Three equal direct drives aim a camera. Each needs a shaft that carries motor, bearings and sensor magnet. Datum: the drive's mounting face; z towards the output.

- Output face at z = 9. The driven part has a 20 mm bore, at least 8 mm deep, and four M4 screws on a 30 mm circle that reach up to 10 mm in.
- Bearing 40 × 52 × 7 mm: z = −7 to 0.
- Motor rotor, 40 mm bore: z = −27 to −13.
- Bearing 20 × 32 × 7 mm: z = −38 to −31.
- Ring magnet, 18 mm bore: z = −45.5 to −40.5.
- A 12.4 mm slip-ring capsule or a cable must pass along the axis.
- Bearings, rotor and magnet are bonded on.
- Peak torque 1.1 N m; worst load 3.6 kg, 135 mm beyond the output face.
- Dry; 30 a year.

The load bends the shaft with 3.6 × 9.81 × 0.148 m = 5.2 N m at the front bearing. In a 40 mm section that is under 1 MPa, so true seats matter, not strength, and aluminium keeps the moving mass low.

A 14 mm bore passes the capsule with 0.8 mm all round. Under the magnet it leaves a 2 mm wall, which carries no torque.

The diameters step down both ways from a 43 mm collar. The front bearing slides on from the output end; rotor, rear bearing and magnet follow from the other, each onto its own shoulder. The seats are 0.03 mm under size for retaining compound.

A spigot of 19.97 mm, 5.5 mm high, centres the driven part, and four M4 threads with 11.5 mm of full depth hold it. The shaft is turned from bar, then drilled and tapped in a jig.

The model, in build123d:

```python
"""Drive shaft."""

import math
from build123d import *

PITCH = {3: 0.5, 4: 0.7, 5: 0.8, 6: 1, 8: 1.25, 12: 1.5, 20: 1}
BOND = 0.03
DRIVE_OUT, FLANGE_BOLT_R, SPIGOT_D, SPIGOT_H, SHAFT_BORE = 9, 15, 20, 5.5, 14
STATOR_Z = -15
REAR_BEARING_Z = -38
SHAFT_END_Z = -45.5
ENCODER_RING = (18.04, 26, 5)
ENCODER_SEAT_Z = SHAFT_END_Z + ENCODER_RING[2]  # the bearing draws the magnet onto this shoulder


def polar(radius, angle):
    return radius * math.cos(math.radians(angle)), radius * math.sin(math.radians(angle))


def hole(at, along, d, depth, **more):
    """A drilled hole, from `at` along a direction."""
    return {"at": list(Vector(at)), "along": list(Vector(along).normalized()), "d": d, "depth": depth, **more}


def tapped(at, along, size, depth, through=False, **more):
    """A tapped hole with so much full thread; a blind one is drilled two pitches deeper."""
    pitch = PITCH[size]
    return hole(at, along, round(size - pitch, 1), depth + 2 * pitch, tap=size, tap_depth=depth, through=through, **more)


def bore(holes):
    """Cuts these holes in the piece that is being built."""
    cuts = []
    for h in holes:
        mouth = Plane(h["at"], z_dir=h["along"]).offset(-h.get("clear", 0))
        cuts.append(Solid.make_cylinder(h.get("ream", h["d"]) / 2, h["depth"] + h.get("clear", 0), mouth))
        if "tap" in h:
            cuts[-1] += Solid.make_cylinder(h["tap"] / 2, h["depth"] if h["through"] else h["tap_depth"], mouth)
        if "countersink" in h:
            cuts[-1] += Solid.make_cone(h["countersink"] / 2, 0, h["countersink"] / 2, mouth)
    if cuts:
        add(cuts, mode=Mode.SUBTRACT)


def turned(*profiles):
    """Revolves a section, given as (diameter, z) points, about z in the piece that is being built."""
    with BuildSketch(Plane.XZ) as section:
        with BuildLine():
            Polyline(*[(d / 2, z) for profile in profiles for d, z in profile], close=True)
        make_face()
    revolve(section.sketch, Axis.Z)


def square(radius, first=45):
    """Four places on a bolt circle."""
    return [polar(radius, first + 90 * k) for k in range(4)]


ROTOR_ZS = (STATOR_Z + 2, STATOR_Z - 12)
SHAFT_FRONT = [(SPIGOT_D - 1, DRIVE_OUT + SPIGOT_H), (SPIGOT_D - 0.03, DRIVE_OUT + SPIGOT_H - 0.5), (SPIGOT_D - 0.03, DRIVE_OUT), (39, DRIVE_OUT), (40 - BOND, DRIVE_OUT - 0.5), (40 - BOND, -7), (43, -7)]
SHAFT_REAR = [(17, SHAFT_END_Z), (18 - BOND, SHAFT_END_Z + 0.5), (18 - BOND, ENCODER_SEAT_Z), (19.5, ENCODER_SEAT_Z), (20 - BOND, ENCODER_SEAT_Z + 0.5),
              (20 - BOND, REAR_BEARING_Z + 7), (23.5, REAR_BEARING_Z + 7), (23.5, ROTOR_ZS[1]),
              (39, ROTOR_ZS[1]), (39.97, ROTOR_ZS[1] + 0.5), (39.97, ROTOR_ZS[0]), (43, ROTOR_ZS[0])]
SHAFT_HOLES = [tapped((*at, DRIVE_OUT), (0, 0, -1), 4, 11.5) for at in square(FLANGE_BOLT_R)]

with BuildPart() as shaft:
    turned(SHAFT_FRONT, SHAFT_REAR[::-1], [(SHAFT_BORE, SHAFT_END_Z), (SHAFT_BORE, DRIVE_OUT + SPIGOT_H)])
    bore(SHAFT_HOLES)

result = shaft.part
```
